The neck of a toy robot is a hollow arm that folds 70 degrees forward while an inner link keeps the head level. Datum: lower pivot; X rear, Y up, Z left.

- Steel pins 3 x 32 mm at (0, 0) and (0, 54). The parts on them fill Z ±10.5; from 8.8 mm above the upper pin, the head's carrier widens to Z ±12.
- A flat cover closes the left side from Z 16.5; its two screw bosses end at Z 6, at (2, 14) and (2, 34).
- Drive: 12-tooth pinion, module 0.8, shift 0.3, 28.96 mm from the pivot at -55 degrees, Z -19.5 to -12.3; up to 0.3 N m.
- The link, 6.8 mm wide, swings 9.4 to 11.5 mm ahead of the pivots' line, Z -6.2 to 0; its upper eye, 6.6 mm across, fills Z ±7.3.
- A fixed stop at (19, -0.95) ends travel 3 degrees behind upright.
- The level head's frame lies 11.5 mm above the upper pivot.
- Outer width 38 mm, to fit a slot. A 3 mm cable passes inside.
- From the head: 0.12 N m of twist, and 113 N along Y on the upper pin.
- 50,000 a year.

A box open on one side moulds easily but twists easily too. I draw it sideways in ABS, with a 2.5 mm side wall and 1.8 mm front and rear walls, and tie the two screw tubes to those walls with diagonal ribs against the head's twist. The front ribs stop at Z -7, short of the link's bar and lower eye, and lie 4 mm below its upper eye.

The gear is part of the column: a sector of a 60-tooth wheel, 3 mm thick. At 0.3 N m its teeth carry 0.3 / 0.024 = 12.5 N, about 12 MPa at the root.

When the neck is down, the level head leans back over the column. A rear wall higher than about 35 mm would then meet the head's frame, so it ends at 30 on its outer face and 31.5 inside. The side wall rises to 61 and covers the end of the link's upper pin; with the neck down it covers only half of that end, which still keeps the pin in. The column's own pins can't work out of their blind bores, which are 5.4 mm deep; half of 113 N bears there at 3.5 MPa. A toe reaches 36 mm ahead of the pivot and closes the slot in front. The rear wall's foot meets the stop.

The part in FreeCAD (millimetres):

```python
"""Neck column."""

import math
import FreeCAD as App
import Part
from FreeCAD import Vector

WALL = 1.8
DRAFT = 0.75
PLAY = 0.2
CLEAR = 2.9
SINK = 5.6
GRIP = 2
NECK_W = 38
NECK_L = 54
FOLD = 70
NECK_SEAM, TOE = 16.5, (-35.7, -8.6)
NECK_PIN_D, NECK_PIN_L, NECK_SCREWS, NECK_SCREW_X = 3, 32, [(2, 14), (2, 34)], 6
NECK_BRACES, BRACE_TIPS, BRACE_T = [(7, 24, 41), (4, 28.6)], (-7, NECK_SCREW_X - 0.5), 1.8
CHEEK_X = (7.5, 10.5)
CARRIER_X = 12
BACKLASH = 0.05
WHEEL_SHIFT = -0.1
NECK_MODULE = 0.8
NECK_SECTOR = 60


def polar(radius, degrees, centre=(0, 0)):
    return Vector(centre[0] + radius * math.cos(math.radians(degrees)), centre[1] + radius * math.sin(math.radians(degrees)), 0)


SHAFT_ANGLE = -55


def tan(degrees):
    return math.tan(math.radians(degrees))


def arc(start, mid, end):
    return Part.Arc(start, mid, end).toShape()


def box(x0, x1, y0, y1, z0, z1):
    return Part.makeBox(abs(x1 - x0), abs(y1 - y0), abs(z1 - z0), Vector(min(x0, x1), min(y0, y1), min(z0, z1)))


def peg(x, y, z0, z1, d, draft=DRAFT):
    """A round boss or core pin, d across at z0 and thinner towards z1."""
    base, long = Vector(x, y, min(z0, z1)), abs(z1 - z0)
    if not draft:
        return Part.makeCylinder(d / 2, long, base)
    wide, thin = d / 2, d / 2 - long * tan(draft)
    return Part.makeCone(wide, thin, long, base) if z1 > z0 else Part.makeCone(thin, wide, long, base)


def drafted(outline, z0, z1, draft=DRAFT):
    """A solid from outline(inset) at z0, drafted towards z1."""
    first, last = outline(0), outline(abs(z1 - z0) * tan(draft))
    first.translate(Vector(0, 0, z0))
    last.translate(Vector(0, 0, z1))
    return Part.makeLoft([first, last], True, True)


def rounded(corners, inset=0):
    """A closed outline through corners (x, y, radius), anticlockwise, moved inwards by inset."""
    arcs = []
    for before, here, after in zip(corners[-1:] + corners[:-1], corners, corners[1:] + corners[:1]):
        p = Vector(here[0], here[1], 0)
        a = (p - Vector(before[0], before[1], 0)).normalize()
        b = (Vector(after[0], after[1], 0) - p).normalize()
        turn = math.atan2(a.cross(b).z, a.dot(b))
        middle = Vector(-a.y - b.y, a.x + b.x, 0).normalize()
        p = p + middle * (inset / math.cos(turn / 2))
        r = max(here[2] - math.copysign(1, turn) * inset, 0.3) if here[2:] and here[2] else 0
        back = r * abs(math.tan(turn / 2))
        arcs.append((p - a * back, p + middle * math.copysign(r / math.cos(turn / 2) - r, turn), p + b * back, r))
    edges = []
    for (start, mid, end, r), following in zip(arcs, arcs[1:] + arcs[:1]):
        if r:
            edges.append(arc(start, mid, end))
        edges.append(Part.makeLine(end, following[0]))
    return Part.Wire(edges)


def block(corners, z0, z1, inset=0, draft=DRAFT):
    """A drafted solid on a rounded outline."""
    return drafted(lambda less: rounded(corners, inset + less), z0, z1, draft)


def wrap(circles, inset=0):
    """The outline of a band round circles (x, y, radius), listed anticlockwise."""
    normals = []
    for a, b in zip(circles, circles[1:] + circles[:1]):
        normals.append(math.degrees(math.atan2(b[1] - a[1], b[0] - a[0]) - math.acos((a[2] - b[2]) / math.dist(a[:2], b[:2]))))
    edges = []
    for k, (a, b) in enumerate(zip(circles, circles[1:] + circles[:1])):
        turn = (normals[k] - normals[k - 1]) % 360
        edges.append(arc(*(polar(a[2] - inset, normals[k - 1] + turn * f, a) for f in (0, 0.5, 1))))
        edges.append(Part.makeLine(polar(a[2] - inset, normals[k], a), polar(b[2] - inset, normals[k], b)))
    return Part.Wire(edges)


def lobe(circles, z0, z1, inset=0, draft=DRAFT):
    """A drafted solid round circles."""
    return drafted(lambda less: wrap(circles, inset + less), z0, z1, draft)


def column(x, y, z0, z1, d):
    """A drafted column that ends d across at z1."""
    return peg(x, y, z0, z1, d + 2 * abs(z1 - z0) * tan(DRAFT))


def sunk(x, y, z0, z1):
    """The well for a screw's head, from z0 up to GRIP short of z1, and the hole on through z1."""
    return column(x, y, z0, z1 - GRIP, SINK).fuse(peg(x, y, z1 - GRIP - 1, z1 + 0.01, CLEAR, 0))


def gear(count, shift, module):
    """The face of an involute spur gear with one tooth on +X."""
    pitch = module * count / 2
    base, root, tip = pitch * math.cos(math.radians(20)), pitch + module * (shift - 1.25), pitch + module * (shift + 1)

    def roll(r):
        return math.tan(math.acos(base / r)) - math.acos(base / r)

    def half(r):
        return math.degrees((module * (math.pi / 2 + 2 * shift * tan(20)) - BACKLASH) / (2 * pitch) + roll(pitch) - roll(r))

    radii = (root, 0.6 * root + 0.4 * tip, tip)
    edges = []
    for k in range(count):
        at, following = k * 360 / count, (k + 1) * 360 / count
        edges.append(arc(*(polar(r, at - half(r)) for r in radii)))
        edges.append(Part.makeLine(polar(tip, at - half(tip)), polar(tip, at + half(tip))))
        edges.append(arc(*(polar(r, at + half(r)) for r in reversed(radii))))
        edges.append(Part.makeLine(polar(root, at + half(root)), polar(root, following - half(root))))
    return Part.Face(Part.Wire(edges))


def gear_sector(count, module, phase, start, end):
    """The whole teeth of a wheel between two angles; phase is the angle of one tooth."""
    pitch = 360 / count
    start, end = (phase + pitch * (math.floor((angle - phase) / pitch) + 0.5) for angle in (start, end))
    rim = [polar(module * count, start + (end - start) * f) for f in (0, 0.5, 1)]
    wedge = Part.Face(Part.Wire([Part.makeLine(Vector(0, 0, 0), rim[0]), arc(*rim), Part.makeLine(rim[2], Vector(0, 0, 0))]))
    wheel = gear(count, WHEEL_SHIFT, module)
    wheel.rotate(Vector(0, 0, 0), Vector(0, 0, 1), phase)
    return wheel.common(wedge)


NECK_TOP = [(NECK_W / 2, 30, 0), (2, NECK_L + 7, 7), (-12, NECK_L + 7, 3), (-NECK_W / 2, NECK_L, 0)]


def neck_room(depth):
    """The inside of the column and the air under its toe and over its rear wall, depth inside its walls. The side wall is as thick as the cover."""
    half, land = NECK_W / 2, NECK_TOP[0][1] + depth - 0.3
    rear = [(30, WALL - depth), (half - depth, WALL - depth), (half - depth, land), (45, land), (45, 75)]
    return block([(-45, -35), (30, -35), *rear, (depth - half, 75), (depth - half, -4.2 - depth * 0.75), (-45, -10.8 - depth)], NECK_SEAM, depth - WALL - NECK_SEAM, draft=0.55)


def neck_bosses(root):
    """The bosses and blind bores of the two pivot pins in one side wall; the pins are shut in between the walls."""
    seat, tip = (math.copysign(x, root) for x in (NECK_PIN_L / 2 + 0.1, CHEEK_X[1] + PLAY))
    return [column(0, y, root, tip, 7.4) for y in (0, NECK_L)], [peg(0, y, tip, seat, NECK_PIN_D - 0.03, 0) for y in (0, NECK_L)]


half = NECK_W / 2
sector = gear_sector(NECK_SECTOR, NECK_MODULE, SHAFT_ANGLE + 180 / NECK_SECTOR, SHAFT_ANGLE - FOLD - 9, SHAFT_ANGLE + 11)
bosses, bores = neck_bosses(1 - half)

neck = block([(TOE[0] + 0.6, TOE[1] - 2.6), (half - 4, TOE[1] - 2.6), (half, -1), *NECK_TOP, (-half, -4.4), TOE], NECK_SEAM, -half, draft=0.55)
neck = neck.cut([neck_room(WALL), box(-50, 0.9 - half, -20, 70, -half, -NECK_SEAM)]).removeSplitter()

# Gear sector, bosses, screw tubes, and the diagonal ribs that brace the open column against a twist of the head
neck = neck.fuse(peg(0, 0, -NECK_SEAM, -half, NECK_W - 2, 0)).removeSplitter()
front, rear = ([(side * (half - 1.9), y) for y in heights] for side, heights in zip((-1, 1), NECK_BRACES))
for k, tube in enumerate(NECK_SCREWS):
    ribs = [lobe([(*tube, BRACE_T / 2), (*foot, BRACE_T / 2)], 1 - half, tip, draft=0.55) for feet, tip in zip((front[k:k + 2], rear[k:]), BRACE_TIPS) for foot in feet]
    neck = neck.fuse(ribs).removeSplitter()
neck = neck.fuse([lobe([(*foot, 1), (0, NECK_L, 1)], 1 - half, -CARRIER_X - 0.5) for foot in (rear[1], NECK_SCREWS[1])]).removeSplitter()
teeth = sector.cut(Part.Face(Part.Wire(Part.makeCircle(17)))).Faces[0].extrude(Vector(0, 0, 3))
teeth.translate(Vector(0, 0, -half))
neck = neck.fuse(teeth).removeSplitter()
neck = neck.fuse(bosses + [column(x, y, 1 - half, NECK_SCREW_X, SINK + 2.6) for x, y in NECK_SCREWS]).removeSplitter()
neck = neck.cut(bores + [sunk(x, y, -half, NECK_SCREW_X) for x, y in NECK_SCREWS]).removeSplitter()

result = neck
Part.show(result)
```
